- Second-stage gear of a slow steering train in a pool cleaner: 3 to 1, output 1.4 rpm, 0.17 N m.
- Datum: a shoulder on the shaft, 8 mm across; distances run outward from it.
- Shaft: 7 mm seat with a flat 2.6 mm from the axis, out to 8.1 mm; then a 5 mm journal into the frame.
- Frame: inner face at about 19.8 mm. Nothing else holds the gear lengthwise.
- Mating pinion: glass-filled PBT, 12 teeth, module 1.25, 20 degrees, shifted +0.3, from 1.5 to 9.5 mm, its axis 30 mm away.
- On that same axis turns a wheel 46.8 mm across, from 9.5 to 16.5 mm.
- Must slip on and off by hand.
- Water with sand, 35 °C.
- 30,000 a year.

Ratio and centre distance settle the teeth: 36 of module 1.25, shifted -0.3 to suit the pinion. The load is light. 0.17 N m at 22.5 mm is 7.6 N on a 7 mm face, so unfilled acetal does. The glass in the PBT pinion wears it, but slowly at this load and 1.4 rpm.

Holding it lengthwise without a clip is the main choice. A long hub runs outward and stops about 0.6 mm short of the frame, while the other end meets the shaft's shoulder. The long hub has to pass the neighbouring wheel, which leaves 30 - 23.4 = 6.6 mm. At 10 mm across it clears by 1.6 mm.

The bore follows the seat and its flat with 0.03 mm of play a side, so the gear slips on and no press-fit stress stays in a wet plastic hub. Over the journal it narrows to 6 mm, which still clears by 0.5 mm a side. A 2.6 mm web and a 3 mm rim under the teeth keep the moulding even.

CAD program (CadQuery, mm):

```python
"""Drive shaft wheel. Its long hub ends just short of the frame, which keeps it on its flat.
Z is the shaft's axis; the datum shoulder lies at z = -37, and outward is toward -z."""

import math
import cadquery as cq

DRAFT = 0.6  # degrees, on hidden moulded walls
SLOPE = math.tan(math.radians(DRAFT))
WALL = 3
CHEEK_IN = 56.5
DRUM_BACK = -45.5
HUB_D = 12
MODULE = 1.25
BACKLASH = 0.15
SHIFT = 0.3
WHEEL = 36
WHEEL_W = 7
WEB = 2.6
SHAFT_SEAT = 7
SHAFT_FLAT = 2.6
SHAFT_JOURNAL = 5
SHAFT_PLAY = 0.03
SHAFT_SHOULDER = -37  # wheel's shoulder


def polar(r, angle):
    return r * math.cos(math.radians(angle)), r * math.sin(math.radians(angle))


def peg(d, z0, z1, slope=SLOPE):
    """A round body that is d across at z0 and narrows toward z1."""
    return (
        cq.Workplane("XZ")
        .polyline([(0, z0), (d / 2, z0), (d / 2 - slope * abs(z1 - z0), z1), (0, z1)])
        .close()
        .revolve(360, (0, 0, 0), (0, 1, 0))
    )


def keyed(d, flat, z0, z1):
    """A round body with a flat on +x, without draft."""
    beyond = cq.Workplane("XY", origin=(flat, 0, z0)).box(d, d, z1 - z0, centered=(False, True, False))
    return cq.Workplane("XY", origin=(0, 0, z0)).circle(d / 2).extrude(z1 - z0).cut(beyond)


def spur(teeth, z, shift, less=0):
    """The outline of a 20 degree involute gear at the height z, with a tooth on +x."""
    pressure, r = math.radians(20), MODULE * teeth / 2
    base, root, tip = r * math.cos(pressure), r - (1.25 - shift) * MODULE - less, r + (1 + shift) * MODULE - less

    def half(at):
        angle = math.acos(min(base / at, 1))
        return math.degrees((MODULE * (math.pi / 2 + 2 * shift * math.tan(pressure)) - BACKLASH - 2.6 * less) / (2 * r) + math.tan(pressure) - pressure - math.tan(angle) + angle)

    radii = [base + (tip - base) * k / 4 for k in range(5)]
    outline = cq.Workplane("XY", origin=(0, 0, z)).moveTo(*polar(root, -half(base)))
    for k in range(teeth):
        a, after = 360 * k / teeth, 360 * (k + 1) / teeth
        outline = (
            outline.lineTo(*polar(base, a - half(base)))
            .spline([polar(at, a - half(at)) for at in radii[1:]], includeCurrent=True)
            .threePointArc(polar(tip, a), polar(tip, a + half(tip)))
            .spline([polar(at, a + half(at)) for at in radii[-2::-1]], includeCurrent=True)
            .lineTo(*polar(root, a + half(base)))
            .threePointArc(polar(root, (a + after) / 2), polar(root, after - half(base)))
        )
    return outline.close().val()


def toothed(teeth, shift, width, z):
    """A gear from z up, with draft."""
    outlines = [spur(teeth, z + up, shift, less=SLOPE * (up - width / 2)) for up in (0, width)]
    return cq.Workplane(obj=cq.Solid.makeLoft(outlines, True))


SHAFT_WHEEL = DRUM_BACK + 0.3
CENTRE_END = 0.3 - CHEEK_IN
RIM = MODULE * (WHEEL / 2 - 1.25 - SHIFT) - WALL
BORE_D = SHAFT_SEAT + 2 * SHAFT_PLAY

# A wheel with its web at the height SHAFT_WHEEL, and its rim from there up
wheel = (
    toothed(WHEEL, -SHIFT, WHEEL_W, SHAFT_WHEEL)
    .cut(peg(2 * RIM, SHAFT_WHEEL + WEB, SHAFT_WHEEL + WHEEL_W, -SLOPE))
    .union(peg(HUB_D + 0.4, SHAFT_WHEEL + 1, SHAFT_SHOULDER))
    .union(peg(HUB_D - 2, SHAFT_WHEEL, CENTRE_END))
)

# It slips over the shaft's flat from the shoulder, so that no stress stays in the hub.
wheel = (
    wheel.cut(peg(SHAFT_JOURNAL + 1, SHAFT_WHEEL, CENTRE_END, -SLOPE))
    .cut(keyed(BORE_D, SHAFT_FLAT + SHAFT_PLAY, SHAFT_WHEEL, SHAFT_SHOULDER))
    .cut(peg(BORE_D + 0.6, SHAFT_SHOULDER, SHAFT_SHOULDER - 0.4, 1))
)

result = wheel
```
